A 9 mm motor cable leaves the top of a hollow steering column, and something has to hold it on the column's axis while the column turns by 95 degrees each way. With the axis and the gearbox's top face as datum, an angle encoder 58 mm across and the column's end both stand 11 mm high; two M8 gearbox screws that can take a holder sit 48 mm to one side, 24 mm to either hand, and the encoder's plug lies 29 mm to the opposite side. The cable is held by a grommet that needs a 14 mm hole in a 2 mm wall, under a cover 62 mm up. Only the cable's own pull loads it, and a year's production takes 80.

The load is a few newtons, so the grommet's 2 mm wall sets the thickness: 5052 aluminium sheet, laser cut and folded twice into a step.

The foot goes under the heads of the two M8 screws that hold the gearbox anyway, through 9 mm holes. No extra fastener is needed.

The riser stands 32 mm from the axis, 3 mm clear of the encoder. It lifts the shelf to 15 mm, which leaves 4 mm above the encoder and the turning column end, and still most of the height under the cover for the cable to bend over.

The shelf carries the 14 mm hole exactly on the axis, so the cable only twists and is not dragged round in a circle. From 18 mm before the axis it narrows from 66 to 24 mm, and it ends 14 mm beyond the axis, which keeps the encoder's plug within reach.

CAD program (build123d, mm):

```python
"""Cable bracket."""

from itertools import product as each
from math import radians, tan
from build123d import *

Z = Vector(0, 0, 1)
CLEAR = {3: 3.4, 4: 4.5, 5: 5.5, 6: 6.6, 8: 9, 10: 11, 12: 13.5}
SKIN = 2
GEAR_BOLTS = list(each((-24, 24), (-48, 48)))
BRACKET_RISE = 15


def both_sides(corners):
    """The corners of a right half, and then those of the left."""
    return [*corners, *[(-c[0], *c[1:]) for c in reversed(corners) if c[0]]]


def holes(d, spots=((0, 0),)):
    with Locations(*spots):
        Hole(d / 2)


def folded(facets, t, r, out):
    """Sheet, t thick toward out, folded at inside radius r. Each facet after the first starts with the edge that it shares with an earlier one."""
    corners = [[Vector(p) for p in facet] for facet in facets]
    faces = [Face(Wire.make_polygon(c)) for c in corners]
    normals = [faces[0].normal_at() * (1 if faces[0].normal_at().dot(Vector(out)) > 0 else -1)]
    flats, bends = list(faces), []
    for k, (a, b, *_) in enumerate(corners[1:], 1):
        middle, along = (a + b) / 2, (b - a).normalized()
        j = min(range(k), key=lambda i: faces[i].distance_to(middle))
        across = [faces[i].normal_at().cross(along) for i in (j, k)]
        back, on = [w if faces[i].is_inside(middle + w, 0.01) else -w for i, w in zip((j, k), across)]
        angle, axis = (-back).get_angle(on), on.cross(back).normalized()
        normals.append(normals[j].rotate(Axis((0, 0, 0), axis), angle))
        reach = r + t if normals[j].dot(on) > 0 else -r
        setback = abs(reach) * tan(radians(angle / 2))
        for i, way in ((j, back), (k, on)):
            flats[i] = flats[i].split(Plane(middle + way * setback, z_dir=way))
        bends.append((j, k, middle, along, back * setback, on * setback, Axis(middle + back * setback + normals[j] * reach, axis), angle))
    solids = [Solid.extrude(flat, normal * t) for flat, normal in zip(flats, normals)]
    for j, k, middle, along, back, on, axis, angle in bends:
        spans = [[(Vector(v) - middle).dot(along) for v in flats[i].vertices() if (Vector(v) - middle - way).cross(along).length < 1e-4] for i, way in ((j, back), (k, on))]
        a, b = (middle + back + along * s for s in (max(map(min, spans)), min(map(max, spans))))
        solids.append(Solid.revolve(Face(Wire.make_polygon([a, b, b + normals[j] * t, a + normals[j] * t])), angle, axis))
    add(solids[0].fuse(*solids[1:], tol=1e-4))


h = BRACKET_RISE
with BuildPart() as p:
    folded([both_sides([(33, -59, 0), (33, -32, 0)]), [(-33, -32, 0), (33, -32, 0), (33, -32, h), (-33, -32, h)],
            [(-33, -32, h), (33, -32, h), (33, -18, h), (12, 14, h), (-12, 14, h), (-33, -18, h)]], SKIN, 2, Z)
    holes(CLEAR[8], [spot for spot in GEAR_BOLTS if spot[1] < 0])
    holes(14)

result = p.part
```
